The battery of a farm drone slides into a metal tray along x and must neither rattle nor rub on it. We want a pad under it.

Measured from the tray's centre, the floor runs from x = -100 to 96 and is 191 mm wide between side walls, with 2 mm bends inside. It has two windows, from x = ±10 to ±76 and y = -66 to 66, with 12 mm corners. They must stay open.

The battery is 200 x 188 x 44 mm and weighs 3.6 kg. From the tray's floor to the foam strips above it there are 46.5 mm. Landings reach 3 g, and the engine shakes everything. Rain and spray get in. The battery is pulled out often, by hand. One per machine, 120 a year.

Height decides the thickness: 46.5 mm less the battery's 44 leaves 2.5 mm. A 2 mm sheet fits and still lets the battery slide.

EPDM rubber grips the battery's case and stands water and weather. It is bonded down, so pulling the battery out doesn't drag it along. At 3 g the battery presses with 106 N on about 18,800 mm², under 6 kPa, so the pad hardly yields.

I cut it from sheet by laser, which needs no tool at this volume. It covers the floor's full length of 196 mm. Across, it is 184 mm wide, so its edges stay on the flat, clear of the bends. The two openings match the tray's windows, so water can drain and no loose rubber hangs over an edge.

The model, in CadQuery:

```python
"""Battery pad. Keeps the battery off the metal and from sliding"""

import cadquery as cq

BATTERY = (200, 188, 44)
PAD_T = 2
TRAY_TABS = ((-100, -60), (60, 96))


def rounded_rectangle(xs, ys, r):
    """A flat sketch of a rectangle from xs[0], ys[0] to xs[1], ys[1] with rounded corners."""
    return (
        cq.Sketch()
        .push([((xs[0] + xs[1]) / 2, (ys[0] + ys[1]) / 2)])
        .rect(xs[1] - xs[0], ys[1] - ys[0])
        .reset()
        .vertices()
        .fillet(r)
        .reset()
    )


TRAY_WINDOWS = [rounded_rectangle(xs, (-66, 66), 12) for xs in ((-76, -10), (10, 76))]

face = rounded_rectangle((TRAY_TABS[0][0], TRAY_TABS[1][1]), (2 - BATTERY[1] / 2, BATTERY[1] / 2 - 2), 8)
thickness = PAD_T

result = cq.Workplane("XY").placeSketch(face).extrude(thickness)
for window in TRAY_WINDOWS:
    result = result.cut(cq.Workplane("XY").placeSketch(window).extrude(thickness))
```
